- Magnetises one pole of a stepper motor: 97 ampere-turns at 3.6 A. Eight a motor, 40,000 a year.
- Datum: shaft axis, with the pole along +x; z runs from the stack's front end to its rear end at 65 mm.
- Pole: 6.2 mm wide, with insulation that brings each side to about 4.3 mm from the pole's middle.
- Ends: insulating caps 1.3 mm high to wind over. Walls at 20.0 and 25.75 mm along x bound the wire and are 5.7 mm high.
- Neighbouring coils stand 45 degrees away. A nozzle 1.5 mm wide must still pass between finished coils.
- Terminal pins: 0.8 mm, at x 25.8 and y ±9.1 mm, beyond the rear end.
- Case temperature up to about 80 °C.

97 ampere-turns at 3.6 A means 27 turns. Enamelled copper of 0.7 mm fits them in five layers at 0.74 mm pitch, and the end turns then rise to 1.3 + 5 x 0.74 = 5.0 mm, under the walls.

The nozzle's lane sets the shape. Slots narrow toward the bore, so a full fifth layer would close the way for the next coil. The layers therefore hold 7, 6, 6, 5.5 and 2.5 turns, and the last stops at the fourth row from the bore. Over 2 mm stays open between neighbours.

The wire is laid in place by needle, not formed beforehand. Its start runs 2.2 mm aside along the end before it rises, clear of the later layers. Both ends finish at the rear, each hooked half a turn round its pin for soldering.

CAD program (FreeCAD, mm):

```python
"""Coil."""

import math
import FreeCAD as App
import Part
from FreeCAD import Vector

SHEET = 0.5
STATOR_SHEETS = 130
POLES = 8
POLE_W = 6.2
SLEEVE_T, SLEEVE_PLAY, SLEEVE_DRAFT = 0.9, 0.05, 0.5  # each insulator carries eight sleeves, which line its half of the slots
SLEEVE_GAP = 0.8  # between the two insulators' sleeves; the wire stands 1.2 off the iron there
CAP_H = 1.3
TERMINAL_AT = 27.3
TERMINAL_SPAN = 3
TERMINAL_D = 0.8
WIRE_D, ENAMEL, WIRE_BEND_R = 0.7, 0.015, 1  # grade 1 enamel
WIRE_PITCH, LAYER_PITCH, FIRST_ROW = 0.74, 0.74, 20.55
STROKES = [(6, 6, 5, 5, 4, 4, 3, 3, 2, 2, 1, 1, 0, 0),
           (0, 1, 1, 2, 2, 3, 3, 4, 4, 5, 5, 6),
           (5, 5, 4, 4, 3, 3, 2, 2, 1, 1, 0, 0),
           (0, 1, 1, 2, 2, 3, 3, 4, 4, 5, 5),
           (5, 4, 4, 3, 3)]
START_ASIDE = 3 * LAYER_PITCH  # the start lead runs so far along the rim before it rises, clear of the later layers
WRAP_H, WRAP_ANGLE = 6.2, 180  # each end of a coil is hooked round its terminal pin and soldered
STACK_L = STATOR_SHEETS * SHEET
SLEEVE_L = (STACK_L - SLEEVE_GAP) / 2
POLE_PITCH = 360 / POLES


def turned(point, degrees):
    """The point turned about the axis; what follows x and y is kept."""
    c, s = math.cos(math.radians(degrees)), math.sin(math.radians(degrees))
    return (point[0] * c - point[1] * s, point[0] * s + point[1] * c, *point[2:])


def lean(length, degrees):
    return length * math.tan(math.radians(degrees))


COIL_ENDS_AT = [turned((TERMINAL_AT, -side * TERMINAL_SPAN / 2), side * POLE_PITCH / 2) for side in (1, -1)]  # start and finish of the coil on +x


def coil_corners():
    """The wire's corners (x, y, z, radius) round the pole on +x. The strokes run forward on its +y side and back on the other."""
    beside = lambda layer: POLE_W / 2 + SLEEVE_PLAY + SLEEVE_T + lean(SLEEVE_L, SLEEVE_DRAFT) + (layer + 0.5) * LAYER_PITCH
    beyond = lambda layer: CAP_H + (layer + 0.5) * LAYER_PITCH
    bend = lambda layer: WIRE_BEND_R + layer * LAYER_PITCH
    strokes = [(FIRST_ROW + row * WIRE_PITCH, layer) for layer, rows in enumerate(STROKES) for row in rows]
    corners = [(strokes[0][0], beside(0) + aside, STACK_L + high, WIRE_BEND_R) for aside, high in ((START_ASIDE, WRAP_H), (START_ASIDE, SLEEVE_T), (0, SLEEVE_T))]
    for k, ((x, layer), (next_x, next_layer)) in enumerate(zip(strokes, strokes[1:])):
        side, z = (-1, STACK_L + beyond(next_layer)) if k % 2 else (1, -beyond(next_layer))
        corners += [(x, side * beside(layer), z, bend(layer)), (next_x, -side * beside(next_layer), z, bend(next_layer))]
    finish, layer = strokes[-1]
    return corners + [(finish, -beside(layer), STACK_L + WRAP_H, WIRE_BEND_R)]


def hook(corner, pin, way):
    """Three points of the arc in which the wire, coming from that corner, goes round a terminal pin."""
    centre, radius = Vector(*pin, corner.z), (TERMINAL_D + WIRE_D) / 2 + ENAMEL
    reach = corner - centre
    tangent = math.degrees(math.acos(radius / reach.Length))
    reach.normalize()
    return [centre + App.Rotation(Vector(0, 0, 1), way * (tangent + k * WRAP_ANGLE / 2)).multVec(reach) * radius for k in range(3)]


def coil_path():
    """The wire's straights and arcs, from the start's hook to the finish's."""
    corners = coil_corners()
    points = [Vector(*c[:3]) for c in corners]
    start, finish = hook(points[0], COIL_ENDS_AT[0], -1), hook(points[-1], COIL_ENDS_AT[1], -1)
    here, path = start[0], [Part.Arc(*reversed(start)).toShape()]
    for before, corner, after, (*_, radius) in zip([start[0], *points], points, [*points[1:], finish[0]], corners):
        inward, outward = (corner - before).normalize(), (after - corner).normalize()
        bend_start, bend_end = corner - inward * radius, corner + outward * radius
        bend_middle = corner + (outward - inward) * (radius / (2 + (inward + outward).Length))
        path += [Part.LineSegment(here, bend_start).toShape(), Part.Arc(bend_start, bend_middle, bend_end).toShape()]
        here = bend_end
    return path + [Part.LineSegment(here, finish[0]).toShape(), Part.Arc(*finish).toShape()]


path = coil_path()
first = path[0].FirstParameter
section = Part.Circle(path[0].valueAt(first), path[0].tangentAt(first), WIRE_D / 2 + ENAMEL).toShape()
coil = Part.Wire(path).makePipeShell([Part.Wire([section])], True, False)

result = coil
Part.show(result)
```
